Inside an air gripper this bolt holds an aluminium piston on a hardened steel rod against a pull of 436 N, repeated up to 60 times a minute, and it must keep its preload as the faces settle. From its seat, it passes a 1.7 mm web with a 5.3 mm hole, then 4.5 mm of clearance in the rod, then M5 thread for 7 mm; behind the seat its head lies in an 8.5 mm bore, straight for 3.1 mm and flared over a last 0.7 mm, where a 6 × 1.5 mm O-ring must hold 0.6 MPa, and has 5.7 mm before it would touch the cylinder's cap. It is tightened from the rear with a hexagon key, and 2,000 a year are required.

A short stiff bolt would lose much of its preload to a few microns of settling. This one is therefore waisted to 3.9 mm for 5 mm under the head, with the thread starting at 6 mm, just before the rod's own thread. It ends at 12 mm.

Tightened to 2.5 N m it pulls about 2.5/(0.2 × 0.005) = 2,500 N, well above 436 N. The waist then carries 2,500/11.9 = 210 MPa in tension, with torsion on top while tightening, so I specify cold-drawn 303 bar. A 0.4 mm fillet eases the corner under the head.

The head is 8.4 mm across and 5.2 mm high. Its groove is 2 mm wide and leaves 1.2 mm to the bore, squeezing the 1.5 mm cord by 20%. It starts 1.2 mm behind the seat, which keeps the ring's contact on the straight part of the bore. A 4 mm socket, 2.4 mm deep, is broached in the end. The rest is turned.

CAD program (build123d, mm):

```python
"""Piston bolt. Origin under the head; the shank points to +Z."""

import math
from build123d import *

LEAD = 0.3  # lead-in chamfer
DRILL_POINT = 140
BOLT_SEAT_D = 8.5
BOLT_THREAD, BOLT_L = 5, 12  # tightened to 2.5 N m with thread locker: 2500 N of preload, 1300 N once settled, against 435 N of pull
BOLT_HEAD_D, BOLT_HEAD_H = BOLT_SEAT_D - 0.1, 5.2
BOLT_WAIST_D, BOLT_WAIST_L = 3.9, 5  # a stretch shank of cold-drawn bar, which keeps the preload as the faces settle
BOLT_TAPER_L = 1  # from the waist to the thread
BOLT_FILLET = 0.4
BOLT_TIP_CHAMFER = 0.6
BOLT_GROOVE_AT = 1.2  # this land carries the preload
SOCKET_AF, SOCKET_DEPTH, SOCKET_DRILLED = 4, 2.4, 2.8  # for an ISO 2936 key
GLAND_DEPTH, GLAND_W = 1.2, 2  # 20 % squeeze, 74 % fill


def half_section(points):
    """A closed outline of (radius, height) points, to revolve about Z."""
    with BuildSketch(Plane.XZ) as section:
        with BuildLine():
            Polyline(*points, close=True)
        make_face()
    return section.sketch


def point_length(d):
    return d / 2 / math.tan(math.radians(DRILL_POINT / 2))


head, shank, root, waist = BOLT_HEAD_D / 2, BOLT_THREAD / 2, BOLT_SEAT_D / 2 - GLAND_DEPTH, BOLT_WAIST_D / 2
socket, groove_end = SOCKET_AF / 2, -BOLT_GROOVE_AT - GLAND_W
with BuildPart() as bolt:
    revolve(half_section([(0, BOLT_L), (shank - BOLT_TIP_CHAMFER, BOLT_L), (shank, BOLT_L - BOLT_TIP_CHAMFER), (shank, BOLT_WAIST_L + BOLT_TAPER_L), (waist, BOLT_WAIST_L),
                          (waist, 0), (head - LEAD, 0), (head, -LEAD), (head, -BOLT_GROOVE_AT), (root, -BOLT_GROOVE_AT), (root, groove_end), (head, groove_end),
                          (head, LEAD - BOLT_HEAD_H), (head - LEAD, -BOLT_HEAD_H), (socket + LEAD, -BOLT_HEAD_H), (socket, LEAD - BOLT_HEAD_H),
                          (socket, SOCKET_DRILLED - BOLT_HEAD_H), (0, SOCKET_DRILLED + point_length(SOCKET_AF) - BOLT_HEAD_H)]), Axis.Z)
    fillet(bolt.edges().filter_by(GeomType.CIRCLE).filter_by_position(Axis.Z, 0, 0).sort_by(SortBy.RADIUS)[0], BOLT_FILLET)
    with BuildSketch(Plane.XY.offset(-BOLT_HEAD_H)):
        RegularPolygon(socket, 6, major_radius=False)
    extrude(amount=SOCKET_DEPTH, mode=Mode.SUBTRACT)

result = bolt.part
```
